Dust box of a robot vacuum's rear drawer: 0.6 L, rinsed at the sink, sometimes dropped. In mm from the robot's centre on the floor; x left, y rearward, z up.

- Bay: 217.9 wide at z 35.5, 218.6 at z 73.6; bulkhead at y 62, notched from z 69.5 up at x ±(72.5 to 100.5) for the lid's hinges; body radius 172.
- Bulkhead ports: dirt 49 × 15 at x 0, z 48; suction 35 × 10 at x 68, z 45. A soft foam gasket round each bears on the box's front.
- PC water tank below, rim at z 35.5, filled from above through a 10 mm plug at (−30, 156.5).
- Lid: underside z 75, with a 2 mm foam seal; 2 mm hinge pins at y 61.4, z 74.5, x ±(85 to 99), of which the box holds the outer 9; two hooks, 24° either side of the rear, catching at z 60.
- Latch block: x ±14.75, y 149.25 to 167.75, pressed down 3 against a spring. A 2 mm cover, welded to the box at z 75, keeps it in.
- Filters: 70.4 × 35.3 × 14.5, front face at y 71.1, x 36 to 106.6. A 7 mm foam gasket lies between them and the box's front wall, round the suction port.

A finger pulls the drawer out. 60,000 a year.

It gets dropped in sinks and must be welded to a PC tank, so I mould it in PC with 2 mm walls. Only round the latch's well and the filling shaft are they thicker: 2.8 to 3.6 mm towards the dust, to give the lid's seal a land, and up to 3.2 mm elsewhere. The sides taper with the bay and keep about 0.3 mm of play.

Both ports are in the front wall, so one slide forms them. Two small ribs behind the filters hold them forward, and a wall beside them keeps most of the dust off their edges. It ends 1.4 mm below the lid, so the sealing is left to the foam gasket in front of them, squeezed from 7 mm to about 5.

The latch's well and the filling shaft share the rear edge, outside the dust's room. A 1.2 mm collar round them rises to z 75 and stops the lid, while the rim lies at 73.6, which squeezes the 2 mm seal by 30%. The shaft's deck, at z 64, takes the plug and a hole for its tether.

The room is about 180 cm² by 36 mm, or 0.65 L, less 0.05 L for the filters. Its floor corners are rounded so that dust rinses out.

A window in the rear wall, 24 mm wide, gives the finger its grip below the latch. Lugs carry the hinge pins, and two ledges catch the hooks.

The model, in CadQuery:

```python
"""Bin. 0.6 litres. Two ribs hold the filters against the gasket round the outlet; the latch's well has a window for a finger.
Beside it, a shaft leads down to the tank, which is filled from above while the container stands level."""

import math
import cadquery as cq

WALL = 2.0
DRAFT = 0.6
LEAD = 0.3
GATE_ROOM = (6, 2)  # a notch that clears the stub of a neighbour's gate
COVE = 1
INLET_Z, INLET_W, INLET_H = 48, 48, 14
HOOK_W = 10
BIN_X = 109
BIN_FRONT = 64
BIN_R = 171.2
BIN_TOP = 75
SEAM = 35.5
TANK_FRONT = 67
BIN_RIM = 73.6
COLLAR = 1.2
SEAL_LAND = 1.6
OUTLET, OUTLET_W, OUTLET_H = (68, 45), 35, 10  # x and z
FILTER_X, FILTER_Y, PLEATS, FOAM, MESH = 36, 71.1, 10, 3, 1.5
LATCH_WELL = (-15, 15, 149, 168)
LATCH_LOW = 60
LATCH_POST = 156
LATCH_TRAVEL = 3
HINGE_X = 90
HINGE = (61.4, 74.5)
HINGE_R = 2.5
LUG_W = 9
LID_PIN = (2, 14)
LID_CATCHES = (-24, 24)
LID_CATCH_Z = 60
FILLER, FILLER_DECK, PLUG, PLUG_D, TETHER, STUD_D = (-56, -17.4, 149, 200), 64, (-30, 156.5), 10, 19, 2.5
BIN_MIDDLE = (0, 112)
SIDES = (1, -1)


def lean(height):
    return rise(height, DRAFT)


def rise(run, angle):
    return run * math.tan(math.radians(angle))


def rounded(sketch, r):
    return sketch.reset().vertices().fillet(r).reset()


def block(x0, x1, y0, y1, r=0, grow=0):
    size = (abs(x1 - x0) + 2 * grow, abs(y1 - y0) + 2 * grow)
    sketch = cq.Sketch().push([((x0 + x1) / 2, (y0 + y1) / 2)]).rect(*size).reset()
    return rounded(sketch, r) if r else sketch


def plate(w, h, at=(0, 0), r=0):
    return block(at[0] - w / 2, at[0] + w / 2, at[1] - h / 2, at[1] + h / 2, r)


def pad(sketch, start, end, draft=DRAFT, on="XY"):
    """Extrudes a sketch from one level to another, narrowing by the draft."""
    return cq.Workplane(on).workplane(offset=start).placeSketch(sketch).extrude(end - start, taper=draft)


def hole(d, centre, mouth, end, on="XY", lead=LEAD):
    """A cored hole with a lead-in."""
    way = math.copysign(1, end - mouth)
    profile = [(0, mouth), (d / 2 + lead, mouth), (d / 2, mouth + way * lead), (d / 2, end), (0, end)]
    pin = cq.Workplane("XZ").polyline(profile).close().revolve(360, (0, 0, 0), (0, 1, 0))
    place = cq.Plane.named(on).location * cq.Location((centre[0], centre[1], 0))
    return cq.Workplane(obj=pin.val().moved(place))


ACROSS = "YZ"  # sketches in (y, z), levels in x
ALONG = "XZ"  # sketches in (x, z), levels in -y


def bin_plan(inset, front=BIN_FRONT, r=3):
    return rounded(block(-BIN_X + inset, BIN_X - inset, front + inset, 200).circle(BIN_R - inset, mode="i"), r)


TANK_INSET = lean(BIN_RIM - SEAM)
FILTER_END = FILTER_Y + PLEATS + FOAM + MESH
FILTER_RIGHT = BIN_X - WALL - TANK_INSET
WELLS = (FILLER[0], *LATCH_WELL[1:3], 200)  # the filler's and the latch's, which lie outside the dust's room


def filler_plan(inset):
    return rounded(block(*FILLER).circle(BIN_R - inset, mode="i"), 1.5)


def dust_plan(inset, from_wells, r):
    x0, x1, y0, y1 = WELLS
    return rounded(
        block(-BIN_X, BIN_X, BIN_FRONT, 200, grow=-inset)
        .circle(BIN_R - inset, mode="i")
        .push([((x0 + x1) / 2, (y0 + y1) / 2)])
        .rect(x1 - x0 + 2 * from_wells, y1 - y0 + 2 * from_wells, mode="s"),
        r,
    )


floor, root, backing = SEAM + WALL, SEAM + 1, (FILTER_END, FILTER_END + 2.4)
lug = [HINGE, (BIN_FRONT, HINGE[1]), (BIN_FRONT, BIN_RIM), (BIN_FRONT + 1, BIN_RIM), (BIN_FRONT + 1, HINGE[1] - 2 * HINGE_R), (HINGE[0], HINGE[1] - HINGE_R)]

# The dust's room, less the ribs
mouth = dust_plan(WALL, COLLAR + SEAL_LAND, 2).wires().val()
foot = mouth.offset2D(-lean(BIN_RIM - floor), "intersection")[0]
room = cq.Workplane(
    obj=cq.Solid.makeLoft([mouth.moved(cq.Location((0, 0, BIN_RIM))), foot.moved(cq.Location((0, 0, floor)))], True)
)
room = (
    room.faces("<Z").edges().fillet(COVE)
    .cut(pad(block(FILTER_X - 2.4, FILTER_X, BIN_FRONT - 2, FILTER_END + 2.8), floor, BIN_RIM))
    .cut(pad(block(FILTER_X - 1, FILTER_X + 3, *backing), floor, BIN_RIM))
    .cut(pad(block(FILTER_RIGHT - 3, BIN_X + 2, *backing), floor, BIN_RIM))
)

dust = pad(bin_plan(0), BIN_RIM, SEAM).cut(room)

# the collar stops the lid, and carries the latch's cover
dust = dust.union(pad(block(*WELLS, 2.5, COLLAR).circle(BIN_R, mode="i").reset(), BIN_RIM, BIN_TOP))

# The latch's well, its window and its post
post = cq.Solid.makeCone(
    1.7 + lean(BIN_TOP - WALL - LATCH_TRAVEL - root), 1.7, BIN_TOP - WALL - LATCH_TRAVEL - root, cq.Vector(0, LATCH_POST, root)
)
dust = (
    dust.cut(pad(block(*LATCH_WELL, 1), BIN_TOP, floor))
    .cut(pad(plate(*GATE_ROOM[::-1], (LATCH_WELL[0] + 0.3, LATCH_POST)), BIN_TOP, BIN_TOP - 2 * LATCH_TRAVEL))
    .cut(pad(block(-12, 12, SEAM + 4, LATCH_LOW - LATCH_TRAVEL - 1, 3), -BIN_R - 1, -LATCH_WELL[3] + 1, 0, ALONG))
    .union(cq.Workplane(obj=post))
)

# locates on the tank; the gate's pad
locator = (
    pad(bin_plan(TANK_INSET + WALL + 0.15, TANK_FRONT, 2), SEAM, SEAM - 1.2, 0)
    .cut(pad(bin_plan(TANK_INSET + WALL + 1.4, TANK_FRONT, 1), SEAM, SEAM - 1.2, 0))
)
gate_pad = cq.Workplane(origin=(*BIN_MIDDLE, SEAM)).circle(2).extrude(-1.2)
dust = dust.union(locator).union(gate_pad)

# The inlet and the outlet
dust = (
    dust.cut(pad(plate(INLET_W, INLET_H, (0, INLET_Z), 2), -BIN_FRONT + 1, -BIN_FRONT - 4, 0, ALONG))
    .cut(pad(plate(OUTLET_W, OUTLET_H, OUTLET, 1), -BIN_FRONT + 1, -BIN_FRONT - 4, 0, ALONG))
)

# The filler's shaft and its deck
dust = (
    dust.cut(pad(filler_plan(WALL), BIN_TOP, FILLER_DECK))
    .cut(pad(filler_plan(TANK_INSET + WALL), SEAM, FILLER_DECK - WALL))
    .cut(pad(block(*FILLER, grow=1), SEAM, SEAM - 1.2, 0))
    .cut(hole(PLUG_D, PLUG, FILLER_DECK, FILLER_DECK - WALL))
    .cut(hole(STUD_D, (PLUG[0] - TETHER, PLUG[1]), FILLER_DECK, FILLER_DECK - WALL))
)

# The lid's hinges and catches
for s in SIDES:
    hinge = (
        cq.Workplane(ACROSS, origin=(s * HINGE_X, 0, 0))
        .polyline(lug).close().extrude(s * LUG_W)
        .moveTo(*HINGE).circle(HINGE_R).extrude(s * LUG_W)
    )
    dust = dust.union(hinge)
    dust = dust.cut(hole(LID_PIN[0] - 0.01, HINGE, s * (HINGE_X + LUG_W), s * HINGE_X, ACROSS, 0.15))  # the pin's knurl bites in it
hook = pad(block(-HOOK_W / 2, HOOK_W / 2, -2, -0.15), BIN_RIM, LID_CATCH_Z).translate((0, BIN_R + 0.85, 0))
for a in LID_CATCHES:
    dust = dust.union(hook.rotate((0, 0, 0), (0, 0, 1), a))

result = dust
```
